- One of three idler gears in the last reduction stage of an AGV wheel, between a sun and a ring gear.
- Sun: 18 teeth. Ring: 90 teeth. Both are module 1.25, 20°, with 33.75 mm from the wheel's axis to the planet's axis.
- It turns on a fixed, hardened 16 mm pin, between thrust washers 18.4 mm apart.
- At the wheel's 300 N m peak, each planet takes 1.78 kN at the ring and as much at the sun. The pin bears 3.6 kN.
- Speed: 250 rpm, both directions, in gear oil.
- 1,200 a year.

Half the difference between 90 and 18 teeth gives 36, which also fits the 33.75 mm centre distance.

Every turn bends each tooth both ways, once at the sun and once at the ring. The face is 18 mm, leaving 0.2 mm to each washer, and about 17 mm of it carries load inside the chamfers. With a Lewis form factor of 0.38, 1.78 kN gives some 220 MPa at the root. Reversed bending and rolling contact call for case-hardened 16MnCr5.

A drawn-cup needle bearing, 16 × 22 × 16 mm, runs directly on the hardened pin. The 22 mm bore still leaves nearly 10 mm of metal below the teeth, so the rim stays stiff.

The blank is turned, the teeth are hobbed through, and the bore is ground after hardening. The teeth are thinned by 0.05 mm for backlash.

CAD program (CadQuery, mm):

```python
"""Slow planet."""

import math
import cadquery as cq

EDGE = 0.5
PRESSURE_ANGLE = 20
SLOW_MODULE = 1.25
SLOW_PLANET = 36
BACKLASH = 0.05
SLOW_FACE = 18
SLOW_NEEDLE = (16, 22, 16, 2)


def polar(radius, angle):
    return radius * math.cos(math.radians(angle)), radius * math.sin(math.radians(angle))


def gear_outline(module, teeth, backlash, tip, angle=PRESSURE_ANGLE):
    """Involute spur gear with a tooth on +x."""
    pitch, alpha = module * teeth / 2, math.radians(angle)
    base, root = pitch * math.cos(alpha), pitch - 1.25 * module

    def half_tooth(radius):
        roll = math.acos(min(base / radius, 1))
        return math.degrees((math.pi * module / 2 - backlash) / (2 * pitch) + math.tan(alpha) - alpha - math.tan(roll) + roll)

    foot, step = max(base, root), 360 / teeth
    middle = (foot + tip) / 2
    gear = cq.Workplane("XY").moveTo(*polar(root, -half_tooth(foot)))
    for k in range(teeth):
        a = k * step
        if foot > root:
            gear = gear.lineTo(*polar(foot, a - half_tooth(foot)))
        gear = (
            gear.threePointArc(polar(middle, a - half_tooth(middle)), polar(tip, a - half_tooth(tip)))
            .threePointArc(polar(tip, a), polar(tip, a + half_tooth(tip)))
            .threePointArc(polar(middle, a + half_tooth(middle)), polar(foot, a + half_tooth(foot)))
        )
        if foot > root:
            gear = gear.lineTo(*polar(root, a + half_tooth(foot)))
        gear = gear.threePointArc(polar(root, a + step / 2), polar(root, a + step - half_tooth(foot)))
    return gear.close()


blank = (
    cq.Workplane("XY")
    .circle(SLOW_MODULE * (SLOW_PLANET + 2) / 2)
    .circle(SLOW_NEEDLE[1] / 2)
    .extrude(SLOW_FACE)
    .faces("|Z")
    .edges()
    .chamfer(EDGE)
)

# The teeth run out past the blank, which gives them their tips and chamfers
teeth = gear_outline(SLOW_MODULE, SLOW_PLANET, BACKLASH, tip=SLOW_MODULE * (SLOW_PLANET / 2 + 1.1)).extrude(SLOW_FACE)

result = blank.intersect(teeth)
```
